Outer cover of a driven wheel, which also passes the reducer's torque to the hub. Distances run outward from the middle of the tread.
- Hub: end face at 35 mm, bore 125 mm, six M6 threads on 143 mm.
- Tyre band: bore 160 mm, ends flush with the hub and must not creep off.
- Wheel bearing: outer ring 125 mm, face at 27 mm, to be clamped; the inner ring stays free.
- Reducer shaft: straight-sided spline 6 × 21 × 25, from 39 to 68 mm. It must take no wheel load.
- Fixed screw heads inside reach 41 mm, within 105 mm diameter.
- A 44 mm push-on dust cover closes the shaft's end.
- Torque: 80 N m driving, 90 N m braking.
- Must keep dust and water out of the bearings. Yearly need: 40.

Everything here is round except the spline, so the cap is turned from S355 and the spline is broached through.

A 124.9 mm spigot enters the hub and presses on the bearing's outer ring. The flange stops 0.5 mm short of the hub's face, so the six screws clamp the ring and not the flange. An O-ring groove with a 121 mm root seals the spigot. The flange is 166 mm across and laps 3 mm over the tyre's band.

The spline is cut loose, 21.3 × 25.4 with 5.1 mm slots, so that wheel movement doesn't load the reducer. It is 25 mm long, for which a 44 mm boss stands out 17 mm; the boss also takes the dust cover. At 90 N m its flanks see about 28 MPa: 7.8 kN over 6 × 1.85 × 25 mm.

Inside, a 116 mm recess leaves an 8 mm floor and 2 mm of air over the screw heads.

The part in CadQuery (millimetres):

```python
"""Hub cap. The middle of the tread is z = 0, and outward is -z."""

import cadquery as cq

CLEAR = {3: 3.4, 4: 4.5, 5: 5.5, 6: 6.6, 8: 9, 10: 11, 12: 13.5}
LEAD_IN = 0.5
DRIVE_W = 70
HUB_RIM = (166, 38)
DRIVE_BEARING, BEARING_OUT, PINCH = (100, 125, 13), 27, 0.5  # 6820; the cap stops short of the hub's face by PINCH, and so clamps the outer ring
CAP_END, CAP_FACE, CAP_FLOOR, CAP_BOSS, CAP_PCD, CAP_SEAT = -68, -51, -43, 44, 143, -DRIVE_W / 2 - PINCH
SPLINES = 6
SPLINE_HUB = (21.3, 25.4, 5.1)  # centred by its flanks only, so the wheel's bearings don't load the reducer's
HUB_CAP = (CAP_END, [(CAP_BOSS, CAP_FACE), (HUB_RIM[0], CAP_SEAT), (DRIVE_BEARING[1] - 0.1, -BEARING_OUT)], [(SPLINE_HUB[0], CAP_FLOOR), (116, -BEARING_OUT)])
O_RING, O_GROOVE, O_RING_X = (121, 2.5), 3.4, -31


def contour(start, steps, inside=False, edge=LEAD_IN):
    """Radius and z along a stepped shaft or bore, given as (diameter, z of its end); every open edge is chamfered by edge."""
    way, points = (1 if inside else -1), []
    for k, (d, end) in enumerate(steps):
        before, after = (steps[j][0] if 0 <= j < len(steps) else d + way for j in (k - 1, k + 1))
        points += [(d / 2 + way * edge, start), (d / 2, start + edge)] if (before - d) * way > 0 else [(d / 2, start)]
        points += [(d / 2, end - edge), (d / 2 + way * edge, end)] if (after - d) * way > 0 else [(d / 2, end)]
        start = end
    return points


def turned(start, outside, inside):
    """A turned piece."""
    half = contour(start, outside) + contour(start, inside, True)[::-1]
    return cq.Workplane("XZ").polyline(half).close().revolve(360, (0, 0, 0), (0, 1, 0))


groove = (
    cq.Workplane("XZ")
    .moveTo(O_RING[0] / 2 + O_RING[1] / 2, O_RING_X)
    .rect(O_RING[1], O_GROOVE)
    .revolve(360, (0, 0, 0), (0, 1, 0))
)

core, outside, wide = SPLINE_HUB
root = core / 2 - 1  # the teeth start inside the core
teeth = (
    cq.Workplane("XY", origin=(0, 0, CAP_END))
    .polarArray((root + outside / 2) / 2, 0, 360, SPLINES)
    .rect(outside / 2 - root, wide)  # flat tips
    .extrude(CAP_FLOOR - CAP_END)
)

bolts = (
    cq.Workplane("XY", origin=(0, 0, CAP_FACE))
    .polarArray(CAP_PCD / 2, 30, 360, 6)
    .circle(CLEAR[6] / 2)
    .extrude(CAP_SEAT - CAP_FACE)
)

result = turned(*HUB_CAP).cut(groove).cut(teeth).cut(bolts)
```
